- First gear of a microscope's fine focus: it passes the fine knob's rotation into a 150 to 1 reduction. 5,000 a year.
- Shaft: 3 mm, steel, with a flat 1 mm from its axis. The flat starts at a step, which is the datum for heights.
- Driven gear: 49 straight teeth, module 0.4, 20° pressure angle, profile shift −0.3, from 0.4 to 2.9 mm above the step. Its axis is 12.6 mm from the shaft's. This mesh reduces 3.5 to 1.
- Room along the shaft: another gear ends 0.2 mm below the step, and the coarse knob's web lies 4.3 mm above it.
- Worst load: 1 N m on the coarse knob at a stop comes back through the reduction as 1000 / 150 = 6.7 N mm.
- Enclosed in the knob, 5 to 35 °C.

This gear carries very little. Its 14 teeth have a pitch radius of 2.8 mm, so 6.7 N mm is 6.7 / 2.8 = 2.4 N on a tooth. Over the 2.5 mm that mesh, with a form factor of 0.35, the stress is 2.4 / (2.5 x 0.4 x 0.35) = 7 MPa. Nylon bears that easily, and a moulded gear needs no cutting or hardening.

A profile shift of +0.3 avoids undercut teeth and matches the driven gear's −0.3 at 12.6 mm between the axes.

The D-shaped bore, 3.04 mm with its flat 1.02 mm from the axis, slides onto the shaft and drives without a screw or glue. The gear cannot pass the step where the flat begins. At 4.1 mm long it fills the room up to the knob's web except for 0.2 mm, so nothing else is needed to hold it, and its teeth always cover the full width of the driven gear.

The part in build123d (millimetres):

```python
"""Input gear."""

from collections import namedtuple
from math import acos, atan, cos, degrees, pi, radians, sin, tan
from build123d import *

Gear = namedtuple("Gear", "module teeth shift helix", defaults=(0, 0))
CUT = Mode.SUBTRACT
BACKLASH = 0.04
SMALL = Gear(0.4, 14, 0.3)
GEAR_Z = 64.4
GEAR_STEP = 3.1
KNOB_WEB = 78
FINE_FLAT = GEAR_Z + 3 * GEAR_STEP
FINE_KEY = 1


def polar(r, angle):
    return r * cos(radians(angle)), r * sin(radians(angle))


def pitch_r(gear):
    return gear.module * gear.teeth / 2 / cos(radians(gear.helix))


def outline(points):
    """A face from corners (x, y), arcs (x, y on the way, x, y at the end) and tangent arcs (any label, x, y)."""
    edges = []
    for a, b in zip(points, [*points[1:], points[0]]):
        if len(b) == 4:
            edges.append(Edge.make_three_point_arc(a[-2:], b[:2], b[2:]))
        elif len(b) == 3:
            edges.append(Edge.make_tangent_arc(a[-2:], edges[-1] % 1, b[1:]))
        elif a[-2:] != b:
            edges.append(Edge.make_line(a[-2:], b))
    face = Face(Wire(edges))
    return face if face.normal_at().Z > 0 else -face


def toothed(gear, z, width, turn=0):
    """An involute gear with a tooth at the angle turn, half way up."""
    pitch, slope = pitch_r(gear), tan(radians(20)) / cos(radians(gear.helix))
    base, tip, root = pitch * cos(atan(slope)), pitch + gear.module * (1 + gear.shift), pitch - gear.module * (1.25 - gear.shift)
    at_base = (pi / 2 + 2 * gear.shift * tan(radians(20))) / gear.teeth - BACKLASH / 2 / pitch + slope - atan(slope)
    twist, low = degrees(width * tan(radians(gear.helix)) / pitch), max(base, root)

    def flank(r, side, k):
        roll = acos(min(base / r, 1))
        return polar(r, turn - twist / 2 + 360 * k / gear.teeth + side * degrees(at_base - tan(roll) + roll))

    points = []
    for k in range(gear.teeth):
        points += [flank(root, -1, k), flank(low, -1, k), flank((low + tip) / 2, -1, k) + flank(tip, -1, k),
                   flank(tip, 1, k), flank((low + tip) / 2, 1, k) + flank(low, 1, k), flank(root, 1, k)]
    face = Pos(0, 0, z) * outline(points)
    return Solid.extrude_linear_with_rotation(face, (0, 0, z), (0, 0, width), twist) if twist else Solid.extrude(face, (0, 0, width))


def dee(d, flat, z, length):
    """A hole with a flat at +x."""
    with BuildPart() as part:
        with BuildSketch(Plane.XY.offset(z)):
            Circle(d / 2)
            split(bisect_by=Plane.YZ.offset(flat), keep=Keep.BOTTOM)
        extrude(amount=length)
    return part.part


with BuildPart() as gear:
    add(toothed(SMALL, 0, KNOB_WEB - FINE_FLAT - 0.2))
    add(dee(3.04, FINE_KEY + 0.02, 0, 6), mode=CUT)

result = gear.part
```
